A four-rotor drone needs an outer cover for each arm, joining hull, motor and landing leg. A carbon tube and an aluminium stem inside carry the thrust. Distances r run from the craft's centre; z is up from the arm's axis.

- Hull: round shoulder, 26 mm, at r = 130; socket behind it 21.4 mm across and 8.2 mm deep, with a flat 9.7 mm below the axis.
- Tube: 16 mm, ends at r = 222. Stem: 13.8 mm to r = 246, then 11 mm to r = 314; hollow to r = 276, with side openings for the leads and the aerial, and flattened from r = 285 on to lie between z = −2.5 and z = 3.5, under the motor's disc.
- Motor at r = 300 on a 28 × 4 mm metal disc, top at z = 7.5; four M3 screws from below on a 16 × 19 mm cross, heads 5.7 mm.
- Leg flange: 28 × 3 mm, flat at 12.5 mm, top at z = −5; four M2.5 screws at ±7, ±9 mm, leaning 6.5°.
- Three motor leads enter from above at r = 238 through an 8.2 mm rubber boot; on one arm an aerial leaves below at r = 275.
- Landing: 63 N up, 31 N sideways, 176 mm below the axis.
- Little blockage of the propeller's wash; outdoor use; 400 a year.

The metal and carbon inside take the thrust, so this piece has to be a light, smooth cover that also holds the leg. Sintered PA12 forms the curved outside and the stepped bore in one piece without a tool. It is printed lying, so bending runs along the layers, then painted.

The outside tapers from 26 mm at the shoulder to 17.5 × 14.8 mm at r = 270, to block little of the wash, and ends in a pod 34.5 mm across and 15 mm high. The bore leaves 0.2 mm a side for epoxy. It grips the tube on two lands, 20 and 26 mm long, and is relieved between them, leaving a wall of about 2 mm.

A flat on the 21 mm spigot clocks the arm in the hull. The lead hole slopes at 30°, so wires pushed in are guided down the tube. Wells of 6.3 mm let the motor screws reach metal. Four insert holes follow the leg's lean. A shallow blister sits underneath near the root.

CAD program (FreeCAD, mm):

```python
"""Arm. Along +x, with the craft's centre as origin."""

import math

import FreeCAD as App
import Part
from FreeCAD import Vector

MOTOR_R = 300
ARM_Z = 176
INSERT_HOLE_L = 5
PLAY = 0.3  # a side, between printed pieces
LEAD_IN = 0.5
SHOULDER_R = 130
SHOULDER_D = 26
ARM_ROWS = [(SHOULDER_R, SHOULDER_D, SHOULDER_D), (170, 23.5, 23), (210, 21, 20), (245, 18.8, 17), (270, 17.5, 14.8), (282, 20, 13.8), (292, 27, 13.2)]
BLISTER_R, BLISTER_L, BLISTER_W, BLISTER_DROP = 156, 44, 21, 4.5
POD_D, POD_H, POD_EDGE = 34.5, 15, 4.5
LEAD_R = 238
LEAD_HOLE = 8
LEAD_SLOPE = 30
AERIAL_R = 275
AERIAL_HOLE = 5
AERIAL_SLOPE = 45
SPIGOT_D, SPIGOT_L, SPIGOT_FLAT = 21, 8, 9.5
SPAR_D = 16
SPAR_BORE = 14
SPAR_TO = 222
BOND = 0.2
ARM_RELIEF = [(146, 21), (194, 17.4)]  # the arm's bore between its two bonded lands: distance, diameter
STEM_D = SPAR_BORE - BOND
STEM_STEP = 246
STEM_TO = 314
STEM_NECK_D = 11
SEAT_D = 28
SEAT_T = 4
WELL_D = 6.3
MOTOR_HOLES = [(8, 0), (0, 9.5), (-8, 0), (0, -9.5)]  # 16 x 19 motor foot
LEG_LEAN = 6.5
FLANGE_D, FLANGE_T, FLANGE_SUNK, FLANGE_FLAT, LEG_SCREW_AT = 28, 3, 2.5, 12.5, (7, 9)
LEG_Z = ARM_Z - POD_H / 2 + FLANGE_SUNK
X, Y = Vector(1, 0, 0), Vector(0, 1, 0)
FLIP = App.Rotation(X, 180)


def square(pitch):
    return [(x * pitch / 2, y * pitch / 2) for x, y in ((-1, -1), (1, -1), (1, 1), (-1, 1))]


def pos(x, y, z):
    return App.Placement(Vector(x, y, z), App.Rotation())


def insert_holes(places, thread, depth=INSERT_HOLE_L):
    hole = Part.makeCylinder((thread + 1) / 2, depth, Vector(0, 0, -depth))
    return [hole.transformed(at.toMatrix()) for at in places]


def slanted_hole(way, diameter, length):
    return Part.makeCylinder(diameter / 2, length, Vector(0, 0, -length / 2)).transformed(way.toMatrix())


def arm_body():
    rows = [Part.Ellipse(Vector(r, w / 2, 0), Vector(r, 0, h / 2), Vector(r, 0, 0)) for r, w, h in ARM_ROWS]
    return Part.makeLoft([Part.Wire([row.toShape()]) for row in rows], True, False, False, 8)


LEG_AXIS = App.Rotation(Y, LEG_LEAN)
LEG_SCREWS = [App.Placement(Vector(x * LEG_SCREW_AT[0], y * LEG_SCREW_AT[1], 0), LEG_AXIS * FLIP) for x, y in square(2)]  # along the leg, so that a straight driver passes it
POD_INSERTS = [pos(MOTOR_R, 0, LEG_Z - ARM_Z) * at * pos(0, 0, -PLAY) for at in LEG_SCREWS]
LEAD_WAY = App.Placement(Vector(LEAD_R, 0, POD_H / 2 + 0.5), App.Rotation(Y, 90 - LEAD_SLOPE))
AERIAL_WAY = App.Placement(Vector(AERIAL_R, 0, -POD_H / 2), App.Rotation(Y, 90 + AERIAL_SLOPE))

tip = SHOULDER_R - SPIGOT_L
pod = Part.makeCylinder(POD_D / 2, POD_H, Vector(MOTOR_R, 0, -POD_H / 2))
pod = pod.makeFillet(POD_EDGE, [e for e in pod.Edges if isinstance(e.Curve, Part.Circle)])

centre = Vector(BLISTER_R, 0, -BLISTER_DROP)
front, back = centre + Vector(BLISTER_L / 2, 0, 0), centre - Vector(BLISTER_L / 2, 0, 0)
ellipse = Part.Ellipse(front, centre + Vector(0, 0, BLISTER_W / 2), centre)
outline = Part.Wire([Part.ArcOfEllipse(ellipse, 0, math.pi).toShape(), Part.LineSegment(back, front).toShape()])
blister = Part.Face(outline).revolve(centre, X, 360)

# Spigot, with a flat that clocks it
half = math.sqrt((SPIGOT_D / 2) ** 2 - SPIGOT_FLAT ** 2)
left, right = Vector(tip, -half, -SPIGOT_FLAT), Vector(tip, half, -SPIGOT_FLAT)
outline = Part.Wire([Part.Arc(right, Vector(tip, 0, SPIGOT_D / 2), left).toShape(), Part.LineSegment(left, right).toShape()])
spigot = Part.Face(outline).extrude(Vector(SPIGOT_L, 0, 0))
spigot = spigot.makeChamfer(LEAD_IN, [e for e in spigot.Edges if abs(e.CenterOfMass.x - tip) < 0.01])

body = pod.fuse(arm_body()).fuse(blister).fuse(spigot).removeSplitter()

# Bore for spar and stem
spar, plug, neck = ((d / 2 + BOND) for d in (SPAR_D, STEM_D, STEM_NECK_D))
(start, wide), (end, narrow) = ARM_RELIEF
points = [(tip, 0), (STEM_TO + LEAD_IN, 0), (STEM_TO + LEAD_IN, neck), (STEM_STEP + LEAD_IN, neck), (STEM_STEP, neck + LEAD_IN), (STEM_STEP, plug), (SPAR_TO, plug),
          (SPAR_TO, spar), (end + 2, spar), (end, narrow / 2), (start, wide / 2), (start - 4, spar), (tip, spar), (tip, 0)]
bore = Part.Face(Part.makePolygon([Vector(x, y, 0) for x, y in points])).revolve(Vector(0, 0, 0), X, 360)
body = body.cut(bore)

# Leads and aerial are pushed in on the slant, and the bore guides them into the hull
body = body.cut(slanted_hole(LEAD_WAY, LEAD_HOLE, 28))
body = body.cut(slanted_hole(AERIAL_WAY, AERIAL_HOLE, 16))

# Pod: the motor seat above, wells for the motor's screws, the leg's flange below
body = body.cut(Part.makeCylinder(SEAT_D / 2 + PLAY, SEAT_T, Vector(MOTOR_R, 0, POD_H / 2 - SEAT_T)))
for x, y in MOTOR_HOLES:
    body = body.cut(Part.makeCylinder(WELL_D / 2, POD_H, Vector(MOTOR_R + x, y, -POD_H / 2)))
flange_z = LEG_Z - ARM_Z - FLANGE_T
flange = Part.makeCylinder(FLANGE_D / 2 + PLAY, FLANGE_T, Vector(MOTOR_R, 0, flange_z))
flange = flange.cut(Part.makeBox(FLANGE_D, FLANGE_D, FLANGE_T, Vector(MOTOR_R - FLANGE_D / 2, FLANGE_FLAT + PLAY, flange_z)))
body = body.cut(flange)
for hole in insert_holes([at * pos(0, 0, 1) for at in POD_INSERTS], 2.5, INSERT_HOLE_L + 2):
    body = body.cut(hole)

result = body.removeSplitter()
Part.show(result)
```
